This is the output of a robot's wrist joint: it joins the gear's driven ring to the next link.

Heights are from the coupling face, plus toward the gear.
- Next link: a collar with a 64 mm bore, at least 10 mm deep, outside 73 mm. Eight countersunk M3 screws point inward 4.5 mm from the face, the first at 22.5°; a slot for a 4 mm pin is at 0° and reaches 6.5 mm from the face.
- Gear ring: 49.96 mm outside, face at +4, eight M3 threads on a 44 mm circle.
- Housing: mouth at +0.5, bore 72 mm. Its light lip seal rubs on 65 mm diameter between +2.5 and +6.5.
- Inner seal 26 × 34 × 4, open toward the gear.
- A steel wire tube, 13.53 mm, pressed in 7 mm deep against a stop, with a 12 mm way through.
- A grommet for an 18 mm nose at the link's end.
- Torque up to 40 N m when the brake slips, without the gear's friction. The gear bears 70 N m for a moment.
- 1,800 a year.

Five round fits share one axis, so this is a turned part. I take 7075-T6 because M3 threads in a thin wall carry the torque. The gear's friction adds to the brake's 40 N m, so I reckon with the 70 N m that the gear bears for a moment: 70/0.032/8 = 273 N a screw.

The spigot is 63.96 mm across and 9 mm long, with a wall of 6 mm for the threads. They lie at 4.4 mm, 0.1 mm nearer the face than the collar's countersinks, so the cones pull the joint shut. One reamed hole holds the pin.

An annular dish between spigot and hub gives the driver a way to the gear's screws, which clamp through a 4.5 mm web. On the other side a 50 mm recess centres the gear ring, and a 34 mm well inside it takes the inner seal. The tube's bore, 13.5 mm, runs down the hub to a step.

A rim 71.4 mm across fills the housing's mouth with 0.3 mm of room. Hard anodising makes the 65 mm diameter fit for the rubbing lip.

The part in CadQuery (millimetres):

```python
"""Small output flange. z points toward the gear, and the coupling face lies at z = -59.5."""

import cadquery as cq

JOINT_GAP = 0.5  # between a barrel and what it turns
FIT = 0.02  # on the radius of the large pilots of gear, plates and couplings, g6 in H7
DRAW = 0.1  # a coupling's threads lie nearer to its face than the countersinks, so that the cones draw the faces together
PRESS = 0.02  # a reamed hole under its dowel
LEAD = 0.5  # lead-in chamfer
BREAK = 0.3  # small chamfer
CLEAR = {2.5: 2.9, 3: 3.4, 4: 4.5, 6: 6.6, 8: 9}  # ISO 273
SEAL_W = 4
MOUTH_SEAT = 6
RUN_GAP = 0.5
TUBE_STOP = 1.5
TUBE_NOSE = 2.5

mouth = -59
band_w = 9
spigot_r, dish_r = 32, 26  # coupling
screw, coupling_n = 3, 8
screw_z, key_d = band_w / 2, 4  # its screws and its pin
ring_r = 25
ring_circle, gear_n = 22, 8
web_t = 4.5
well_r, flange_boss, flange_nose = 17, 19, 9
track_r, mouth_seat = 32.5, 36  # radii of its seals
tube_seat, tube_bore = 6.75, 6

# Heights, from the output end up
face = mouth - JOINT_GAP
ring_z = face + 4
web_z, well_z = ring_z - web_t, ring_z - RUN_GAP - SEAL_W
tube_z = face - band_w + TUBE_STOP

end, top, spigot, rim = face - band_w, mouth + MOUTH_SEAT + 1.5, spigot_r - FIT, mouth_seat - 0.3

piece = (
    cq.Workplane("XZ")
    .polyline([
        (tube_bore, end),
        (flange_nose - BREAK, end), (flange_nose, end + BREAK),
        (flange_nose, end + TUBE_NOSE),
        (flange_boss, end + TUBE_NOSE),
        (flange_boss, web_z),
        (dish_r, web_z),
        (dish_r, end + LEAD), (dish_r + LEAD, end),
        (spigot - LEAD, end), (spigot, end + LEAD),
        (spigot, face),
        (rim - BREAK, face), (rim, face + BREAK),
        (rim, face + 2 - BREAK), (rim - BREAK, face + 2),
        (track_r, face + 2),
        (track_r, top - 1), (track_r - 1, top),
        (ring_r + LEAD, top), (ring_r, top - LEAD),
        (ring_r, ring_z),
        (well_r + LEAD, ring_z), (well_r, ring_z - LEAD),
        (well_r, well_z),
        (tube_seat + BREAK, well_z), (tube_seat, well_z - BREAK),
        (tube_seat, tube_z),
        (tube_bore, tube_z),
    ])
    .close()
    .revolve(360, (0, 0), (0, 1))
)

ring_holes = (
    cq.Workplane("XY", origin=(0, 0, ring_z))
    .polarArray(ring_circle, 0, 360, gear_n)
    .circle(CLEAR[screw] / 2)
    .extrude(-web_t)
)
piece = piece.cut(ring_holes)

# The tapped holes and the reamed one of the coupling spigot
depth = spigot_r - dish_r + 1.5
tapped = (
    cq.Workplane("YZ", origin=(spigot_r + 1, 0, face - screw_z + DRAW))
    .circle(screw / 2)
    .extrude(-depth)
)
for k in range(coupling_n):
    piece = piece.cut(tapped.rotate((0, 0, 0), (0, 0, 1), (180 + 360 * k) / coupling_n))

# The one pin that lets a coupling go together one way only. The screws clamp the collar to the spigot; that and their cones carry the torque, without play.
reamed = (
    cq.Workplane("YZ", origin=(spigot_r + 1, 0, face - key_d))
    .circle((key_d - PRESS) / 2)
    .extrude(-depth)
)
result = piece.cut(reamed)
```
